This housing holds one direct-drive motor of a two-shaft vacuum drive. Two identical ones stand back to back, 400 a year. Measure along the axis from their seam.

In air: a 136 mm stator from 52 to 80 mm, windings 9 mm longer at each end, leads out at the sides. In vacuum: a bearing seat with a 93.6 mm pilot on a face at 102 mm, an encoder needing a 112 mm bore, and a 140 mm lid from 125 to 133 mm. A thin 93.6 mm tube divides the two and must be sealed near 93 mm. A 144 by 8 mm bearing adapter fills each side of the seam and must be clamped.

Outside: carriages 70 mm wide on faces 75 mm from the axis, centred at 88 mm; heat sinks on four diagonals, 91.5 mm out; a feedthrough at 114 mm, 93 mm out, its 19 mm socket ending 19.5 mm deep. On the lower housing's end face, at 133 mm, two opposite spring arms, each on two M5 screws 78 and 89 mm from the axis; their line lies 18.5° anticlockwise from the feedthrough as you look at that face. Loads: 80 N m overhang, 11 N m torque.

One solid piece keeps bearings, stator and guide faces true to each other, so I turn it from 6061, 192 mm in diameter, and mill the outside.

The bores step down from the seam: adapter, stator, then a shoulder at 80 mm that locates the stack. Beyond it, a groove at 93.5 mm takes the tube's O-ring. Windows of 70 by 26 mm on both sides let the leads out.

The seam face stands 0.1 mm back, so the tie screws clamp the adapters and not the housings. Two tie holes are clear and two are tapped, so the part bolts to its own twin.

Each carriage channel has a 5 mm step as a reference edge. The flats for the heat sinks are milled on the diagonals. The feedthrough's pocket is 20 mm wide and deep. A 17 mm port continues inward, leaving a ledge that keeps the 19 mm socket on its pins.

The part in build123d (millimetres):

```python
"""Motor housing."""

import math
from collections import namedtuple
from build123d import *

HOUSING_L = 133
HOUSING_R = 96
WINDOW_U, WINDOW_HALF, WINDOW_R = (64, 90), 35, 5.5
STATOR_R = 68
STACK_U = (52, 80)
CAVITY_R = 65
CAVITY_U = 90
WALL_R = 46.8
SEAT_FLANGE_U = 102
SEAT_SCREW_R = 51.5
ADAPTER_R = 72
ADAPTER_U = 8
WALL_SEAL_U = 93.5
SEAM_FACE_U = 0.1  # the housings stand apart, so that the tie screws clamp the two adapters
CHAMBER_R = 56
PLATE_R = 70
PLATE_T = 8
PLATE_SCREW_R = 65
PLATE_U = HOUSING_L - PLATE_T
GROOVE_W = 2.7
RADIAL_DEEP = 1.6
FIT = 0.02
TIE_R, TIE_GRIP, DOWEL_R = 81, 28, 83
CHANNEL_Y, CHANNEL_HALF, CARRIAGE_U, STEP_H = 75, 36.5, 88, 5  # the step is the carriages' reference edge
PAD_X, PAD_U, PORT_U, PORT_SCREW = 93, 91.5, 114, (13, 12)  # feedthrough seat
PORT_D = 17  # passes the leads of the socket's outermost contacts, and the key for the set screw of the nut that clamps the encoder's disc
SPOT_D, SEAL_SKIN = 44, 0.2  # its spot face, and what the last, fine cut takes off any sealing face
BARREL_D = 20
BARREL_ROOM = 20
HEAD_SCREW, HEAD_ANGLE = (51, 7), 60  # read head and lamp stand clear of the port
SINK_SEAT = 91.5
SINK_SCREW_T = (20, -23)
SINK_SCREW_U = (27.5, 109)
SPRING_ANGLE = -18.5
ARM_SCREW_R = (78, 89)
CARRIAGE_W = 70
CARRIAGE_HOLES = (57, 45)
ROOT2 = math.sqrt(2)
QUADRANTS = [(1, 1), (-1, 1), (-1, -1), (1, -1)]
FLIP = Rot(180, 0, 0)
LOW = (Align.CENTER, Align.CENTER, Align.MIN)
PITCH = {2.5: 0.45, 3: 0.5, 4: 0.7, 5: 0.8, 6: 1, 8: 1.25, 10: 1.5}
CLEAR = {2.5: 2.9, 3: 3.4, 4: 4.5, 5: 5.5, 6: 6.6, 8: 9}
COUNTERBORE = {3: 6.5, 4: 8, 5: 10, 6: 11, 8: 15}
Holes = namedtuple("Holes", "kind d depth at through mouth sink")


def tapped(d, depth, at, through=False):
    return Holes("tap", d, depth, at, through, 0, 0)


def drilled(d, depth, at, through=True):
    return Holes("drill", d, depth, at, through, 0, 0)


def reamed(d, depth, at, through=False):
    return Holes("ream", d, depth, at, through, 0, 0)


def spotfaced(d, depth, at):
    return Holes("flat", d, depth, at, False, 0, 0)


def counterbored(m, depth, sink, at):
    return Holes("counterbore", CLEAR[m], depth, at, True, COUNTERBORE[m], sink)


def facing(point, normal):
    return Plane(point, z_dir=normal).location


def over(z, points):
    return [Pos(x, y, z) for x, y in points]


def under(z, points):
    return [Pos(x, y, z) * FLIP for x, y in points]


def sunk(places, depth):
    return [p * Pos(0, 0, -depth) for p in places]


def each(outer, inner):
    return [a * b for a in outer for b in inner]


def polar(r, angle):
    return r * math.cos(math.radians(angle)), r * math.sin(math.radians(angle))


def circle(r, count, first=0):
    return [polar(r, first + 360 * k / count) for k in range(count)]


def corners(x, y):
    return [(sx * x, sy * y) for sx, sy in QUADRANTS]


def diagonal(s, t, quadrant=(1, 1)):
    return quadrant[0] * (s + t) / ROOT2, quadrant[1] * (s - t) / ROOT2


def on_diagonal(s, t, z, quadrant):
    return Plane((*diagonal(s, t, quadrant), z), x_dir=(0, 0, 1), z_dir=(*quadrant, 0)).location


def outline(points, plane=Plane.XY):
    """A sketch through corner points; a third number chamfers that corner."""
    path = []
    for before, here, after in zip(points[-1:] + points[:-1], points, points[1:] + points[:1]):
        corner = Vector(*here[:2])
        ways = [(Vector(*other[:2]) - corner).normalized() for other in (before, after)]
        path += [corner + way * here[2] for way in ways] if len(here) > 2 else [corner]
    with BuildSketch(plane, mode=Mode.PRIVATE) as sketch:
        with BuildLine():
            Polyline(*path, close=True)
        make_face()
    return sketch.sketch


def turned(points):
    """Revolves an outline of (radius, z) points into the part being built."""
    revolve(outline(points, Plane.XZ), Axis.Z)


def block(x, y, z, mode=Mode.ADD):
    """A box between pairs of coordinates."""
    with Locations((sum(x) / 2, sum(y) / 2, sum(z) / 2)):
        Box(abs(x[1] - x[0]), abs(y[1] - y[0]), abs(z[1] - z[0]), mode=mode)


def core_depth(h):
    """How deep the drill's full diameter goes in a blind hole."""
    return h.depth + {"tap": 3 * PITCH.get(h.d, 0), "ream": 1.5}.get(h.kind, 0)


def drill(table, plain=False):
    """Cuts a table of holes into the part being built; plain leaves out the drill's run-on."""
    for h in table:
        r = h.d / 2
        mouth = {"counterbore": [(h.mouth / 2, 0), (h.mouth / 2, -h.sink), (r, -h.sink)], "countersink": [(h.mouth / 2, 0), (r, -h.sink)]}.get(h.kind, [(r, 0)])
        core = r - {"tap": PITCH.get(h.d, 0) / 2, "ream": 0.1}.get(h.kind, 0)
        run_on = [(core, -h.depth), (core, -core_depth(h))] if core < r else []
        floor = [(0, -h.depth)] if h.through or plain or h.kind == "flat" else [*run_on, (0, -core_depth(h) - 0.36 * core)]
        cutter = Solid.revolve(outline([(0, 0), *mouth, (r, -h.depth), *floor], Plane.XZ).face(), 360, Axis.Z)
        with Locations(*h.at):
            add(cutter, mode=Mode.SUBTRACT)


PLATE_SCREWS = circle(PLATE_SCREW_R, 6, 30)
SEAT_SCREWS = circle(SEAT_SCREW_R, 6, 30)
TIES, TIE_NUTS = [polar(TIE_R, a) for a in (45, 135)], [polar(TIE_R, a) for a in (225, 315)]
ARM_SCREWS = [p for r in ARM_SCREW_R for p in circle(r, 2, -SPRING_ANGLE)]
HEAD_SCREWS, HEAD_AT = [(HEAD_SCREW[0], k * HEAD_SCREW[1]) for k in (-1, 1)], [Rot(0, 0, HEAD_ANGLE)]
PORT = Plane((PAD_X, 0, PORT_U), x_dir=(0, 0, 1), z_dir=(1, 0, 0)).location
PORT_SCREWS = [(PORT_SCREW[0], -PORT_SCREW[1]), (-PORT_SCREW[0], PORT_SCREW[1])]
CARRIAGE_SCREWS = [facing((x, side * CHANNEL_Y, CARRIAGE_U + dz), (0, side, 0)) for side in (1, -1) for x, dz in corners(CARRIAGE_HOLES[0] / 2, CARRIAGE_HOLES[1] / 2)]
SINK_SCREWS = [on_diagonal(SINK_SEAT, t, u, q) for q in QUADRANTS for t in SINK_SCREW_T for u in SINK_SCREW_U]
HOUSING_HOLES = [
    counterbored(6, HOUSING_L, HOUSING_L - TIE_GRIP, over(HOUSING_L, TIES)),
    tapped(6, 14, under(SEAM_FACE_U, TIE_NUTS)),
    reamed(6, 9, under(SEAM_FACE_U, circle(DOWEL_R, 2))),
    tapped(4, 11, over(PLATE_U, PLATE_SCREWS)),
    tapped(5, 12, over(HOUSING_L, ARM_SCREWS)),
    tapped(2.5, 6.5, each(HEAD_AT, over(SEAT_FLANGE_U, HEAD_SCREWS))),
    tapped(3, 8, over(SEAT_FLANGE_U, SEAT_SCREWS)),
    tapped(6, 17, [p for p in CARRIAGE_SCREWS if p.position.Z < CAVITY_U], through=True),
    tapped(6, 13, [p for p in CARRIAGE_SCREWS if p.position.Z > CAVITY_U]),
    tapped(4, 9, SINK_SCREWS),
    spotfaced(BARREL_D, BARREL_ROOM, [PORT]),
    drilled(PORT_D, PAD_X - CHAMBER_R + 2, [PORT]),
    tapped(3, 7, each([PORT], over(0, PORT_SCREWS))),
]
WALL_BORE_R, WALL_GROOVE_R = WALL_R + 2 * FIT, WALL_R + RADIAL_DEEP
HOUSING_PROFILE = [
    (ADAPTER_R + FIT, SEAM_FACE_U, 0.5), (HOUSING_R, SEAM_FACE_U, 0.5), (HOUSING_R, HOUSING_L, 0.5), (PLATE_R + FIT, HOUSING_L, 0.5), (PLATE_R + FIT, PLATE_U),
    (CHAMBER_R, PLATE_U, 0.5), (CHAMBER_R, SEAT_FLANGE_U), (WALL_BORE_R, SEAT_FLANGE_U, 0.5), (WALL_BORE_R, WALL_SEAL_U + GROOVE_W / 2),
    (WALL_GROOVE_R, WALL_SEAL_U + GROOVE_W / 2), (WALL_GROOVE_R, WALL_SEAL_U - GROOVE_W / 2), (WALL_BORE_R, WALL_SEAL_U - GROOVE_W / 2), (WALL_BORE_R, CAVITY_U, 0.5),
    (CAVITY_R, CAVITY_U), (CAVITY_R, STACK_U[1]), (STATOR_R + FIT, STACK_U[1]), (STATOR_R + FIT, ADAPTER_U, 0.5), (ADAPTER_R + FIT, ADAPTER_U),
]
WINDOW_FLOOR = 53
CHANNEL_STEPS = [(CHANNEL_HALF, CHANNEL_Y + STEP_H), (CARRIAGE_W / 2, CHANNEL_Y)]

with BuildPart() as housing:
    turned(HOUSING_PROFILE)
    for side in (1, -1):  # channels for the carriages
        for edge, floor in CHANNEL_STEPS:
            block((-CHANNEL_HALF, edge), (side * floor, side * HOUSING_R), (0, HOUSING_L), Mode.SUBTRACT)
    with Locations(*[on_diagonal(SINK_SEAT, 0, HOUSING_L / 2, q) for q in QUADRANTS]):  # seats of the heat sinks
        Box(HOUSING_L, HOUSING_R, HOUSING_R, align=LOW, mode=Mode.SUBTRACT)
    block((PAD_X + SEAL_SKIN, HOUSING_R), (-HOUSING_R, HOUSING_R), (PAD_U, HOUSING_L), Mode.SUBTRACT)
    drill([spotfaced(SPOT_D, SEAL_SKIN, sunk([PORT], -SEAL_SKIN))])
    for side in (1, -1):  # windows for the winding leads
        with BuildSketch(Plane.YZ.offset(side * WINDOW_FLOOR)):
            with Locations((0, sum(WINDOW_U) / 2)):
                RectangleRounded(2 * WINDOW_HALF, WINDOW_U[1] - WINDOW_U[0], WINDOW_R)
        extrude(amount=side * HOUSING_R, mode=Mode.SUBTRACT)
    drill(HOUSING_HOLES)

result = housing.part
```
